A cabinet on a vehicle's deck covers the battery charger. This part forms its front, top and rear; an inner wall and a hinged door close the sides.

- Datum: vehicle's middle plane, rear face, deck.
- Inner wall ends 132 mm out; the 2 mm door begins at 348.
- The hood ahead starts 602 mm forward; tops align at 400 mm.
- Deck threads M6: 175 and 305 mm out, 19 and 581 mm forward.
- Rear: M4 hinge screws 303 mm out, at 62, 98, 282 and 318 mm height. The door's flange wraps round from 318 mm out, 20 to 360 mm high.
- Rear: mains inlet, 27 x 31.5 mm body, 255 mm out, 330 high, screws 40 mm apart.
- Front: lock cam, 328 to 330 mm out, swinging about 220 mm height; two cable bundles, 200 and 260 mm out, 300 high.
- 300 a year.

All three faces come from one strip of 2 mm DC01, laser-cut with every opening and then bent. There is no seam between them, and the inner wall welded to one edge makes the shell stiff.

The strip is 215.5 mm wide, which leaves 0.5 mm to the door. It runs 600 mm long and 400 mm high, with a foot 30 mm deep turned inward at each end. The feet take the four M6 screws, hidden inside. The rear top edge has an inside radius of 18 mm; the other bends are tight.

Thin sheet can't hold a thread, so the hinge holes are 5.4 mm for M4 clinch nuts. The rear edge is notched 2 mm beyond the door's flange, which lets the flange lie flush. At the front, a slot of 5 x 80 mm takes the lock's cam directly, with no separate keep. Two 30 mm holes take grommets for the cables.

The part in FreeCAD (millimetres):

```python
"""Right housing.

The origin lies on the vehicle's middle plane, 170 ahead of the rear face and 300 below the deck. The rear is toward +y, and this housing stands at -x.
"""

import FreeCAD as App
import Part
from FreeCAD import Vector

SHEET = 2  # thickness of housing, inner wall and door
CLEAR = {3: 3.4, 4: 4.5, 5: 5.5, 6: 6.6, 8: 9, 10: 11, 12: 13.5}  # clearance holes, ISO 273 medium
CLINCH = {3: 4.2, 4: 5.4, 5: 6.4, 6: 8.7}  # holes for self-clinching nuts and standoffs
GROMMET_HOLE = 30
HALF = 350  # half the vehicle's width
SEAM_Y = -430  # between hood and housings
REAR_Y = 170
DECK_Z = 300
TOP_Z = 700
STEP_X = 130
HOUSING_R = 18  # inside the rear top edge
HOUSING_X = (STEP_X + SHEET, HALF - SHEET - 0.5)
HOUSING_FOOT = 30
HOUSING_SCREWS = [(x, y) for x in (175, 305) for y in (SEAM_Y + 19, REAR_Y - 19)]
DOOR_FLANGE = (320, 660)
HINGE_X, HINGE_Z, HINGE_HOLES = 317, (380, 600), (14, 18)  # pin; heights; holes from the pin and from the middle
HINGE_SCREW_Z = [z + s * HINGE_HOLES[1] for z in HINGE_Z for s in (-1, 1)]
LOCK, LOCK_GRIP = (-393, 520), 20
INLET = (-255, 630)  # on the right rear wall
INLET_CUT, INLET_SCREWS = (27.5, 32), 40  # IEC 60320 C14 with a fuse drawer
HOUSING_CABLES = [(200, 600), (260, 600)]  # leads to the hood through the front walls


def oblong(x0, x1, z0, z1, y, radius=0):
    """A cutter through the wall at y, with rounded corners if a radius is given."""
    block = Part.makeBox(x1 - x0, 2 * SHEET, z1 - z0, Vector(x0, y - SHEET, z0))
    if radius:
        block = block.makeFillet(radius, [e for e in block.Edges if abs(e.CenterOfMass.y - y) < 0.01])
    return block


def circles(points, d, y):
    """Cutters for round holes at (x, z) through the wall at y."""
    return [Part.makeCylinder(d / 2, 2 * SHEET, Vector(x, y - SHEET, z), Vector(0, 1, 0)) for x, z in points]


def folded(inset):
    """A block as large as the housing less the inset, with the bends' radii on its long edges."""
    x0, x1 = -HOUSING_X[1], -HOUSING_X[0]
    y0, y1 = SEAM_Y + inset, REAR_Y - inset
    z0, z1 = DECK_Z + inset, TOP_Z - inset
    block = Part.makeBox(x1 - x0, y1 - y0, z1 - z0, Vector(x0, y0, z0))

    def bends(shape, rear_top):
        edges = [e for e in shape.Edges if abs(e.CenterOfMass.x - (x0 + x1) / 2) < 0.01]
        return [e for e in edges if (e.CenterOfMass.y > y1 - 0.01 and e.CenterOfMass.z > z1 - 0.01) == rear_top]

    block = block.makeFillet(2 * SHEET - inset, bends(block, False))
    return block.makeFillet(HOUSING_R + SHEET - inset, bends(block, True))


def make_right_housing():
    x0, x1 = HOUSING_X
    shell = folded(0).cut(folded(SHEET))
    # open underneath, between the feet
    shell = shell.cut(Part.makeBox(x1 - x0, REAR_Y - SEAM_Y - 2 * HOUSING_FOOT, 3 * SHEET, Vector(-x1, SEAM_Y + HOUSING_FOOT, DECK_Z - SHEET)))

    cuts = [Part.makeCylinder(CLEAR[6] / 2, 2 * SHEET, Vector(-x, y, DECK_Z - SHEET)) for x, y in HOUSING_SCREWS]
    cuts.append(oblong(-HALF, -(HINGE_X - 1), DOOR_FLANGE[0] - 2, DOOR_FLANGE[1] + 2, REAR_Y))  # the door's flange lies here
    cuts += circles([(-(HINGE_X - HINGE_HOLES[0]), z) for z in HINGE_SCREW_Z], CLINCH[4], REAR_Y)
    cuts.append(oblong(-(HALF - LOCK_GRIP), -(HALF - LOCK_GRIP - 5), LOCK[1] - 40, LOCK[1] + 40, SEAM_Y, 2))  # the lock's cam goes in here
    cuts += circles([(-x, z) for x, z in HOUSING_CABLES], GROMMET_HOLE, SEAM_Y)
    cuts.append(oblong(INLET[0] - INLET_CUT[0] / 2, INLET[0] + INLET_CUT[0] / 2, INLET[1] - INLET_CUT[1] / 2, INLET[1] + INLET_CUT[1] / 2, REAR_Y, 1))
    cuts += circles([(INLET[0] + s * INLET_SCREWS / 2, INLET[1]) for s in (1, -1)], CLEAR[3], REAR_Y)
    return shell.cut(cuts)


result = make_right_housing()
Part.show(result)
```
